A mobile robot carries its battery on a flat steel deck. This part seats the pack there, so that it can't wander when the robot brakes.

Datum: the pack's centre, on the deck's top face.
- Pack: 150 mm across the robot, 180 mm along it, 195 mm high, 7.3 kg.
- The deck has an opening of 110 x 140 mm under the pack's middle, and two 6.6 mm holes 85 mm to the left and right of the centre.
- Over each hole stands a post of 16 mm diameter. M6 screws come up through the deck into the posts, which stand on this part and hold the pack sideways.
- The pack comes in from behind, held 50 mm high, and is then lowered.
- Load: allow 1 g along the robot for a knock against a kerb, which is 72 N.
- Indoors. 100 a year.

One piece of 1.5 mm steel sheet, laser-cut and bent twice, does the job, and zinc plating protects it.

The posts already hold the pack sideways, so only front and rear need a lip. The lips stand 184 mm apart inside, which gives the pack 2 mm of play at each end. They are 22 mm high, and the pack passes over them with 28 mm to spare. If the whole 72 N press on a lip's top edge, its root sees 72 x 22 x 6 / (150 x 1.5²) = 28 MPa, far below yield.

Ears 40 mm wide reach out to 95 mm on both sides, with 6.6 mm holes at 85 mm. The posts' feet clamp them to the deck, so the tray needs no screws of its own. The floor is closed and covers the deck's opening.

CAD program (build123d, mm):

```python
"""Battery tray."""

from build123d import *

CLEAR = {3: 3.4, 4: 4.5, 5: 5.5, 6: 6.6, 3.5: 3.9, 4.2: 4.5}
BATTERY = (150, 180, 195)
TRAY_T = 1.5
TRAY_LIP = 22
BAR = (190, 40)
BAR_PITCH = 170


def both(v):
    return (-v, v)


def rounded(corners):
    """A face through (x, y, radius) corners."""
    with BuildSketch() as s:
        Polygon(*[c[:2] for c in corners], align=None)
        for x, y, r in corners:
            if r:
                fillet(s.vertices().sort_by_distance((x, y, 0))[0], r)
    return s.sketch


UP = (0, 0, 1)


def holes(points, d):
    with Locations(*points):
        Circle(d / 2, mode=Mode.SUBTRACT)


def folded(points, t, r):
    """The section of a sheet of thickness t, bent square with inside radius r; its middle runs through the points."""
    ways = [Vector(), *((Vector(b) - Vector(a)).normalized() for a, b in zip(points, points[1:])), Vector()]
    faces = []
    for side in (1, -1):  # left and right of the middle
        corners = [(Vector(point) + Vector(UP).cross(before + after) * side * t / 2, side * before.cross(after).Z) for point, before, after in zip(points, ways, ways[1:])]
        faces.append([(at.X, at.Y, 0 if turn == 0 else r if turn > 0 else r + t) for at, turn in corners][::-side])
    return rounded(faces[1] + faces[0])


def battery_bar_outline():
    with BuildSketch() as s:
        RectangleRounded(*BAR, 8)
        holes([(x, 0) for x in both(BAR_PITCH / 2)], CLEAR[6])
    return s.sketch


y, t = BATTERY[1] / 2 + 2 + TRAY_T / 2, TRAY_T
with BuildPart() as p:
    extrude(Plane.YZ * folded([(-y, TRAY_LIP), (-y, t / 2), (y, t / 2), (y, TRAY_LIP)], t, t), BATTERY[0] / 2, both=True)
    extrude(battery_bar_outline(), t)

result = p.part
```
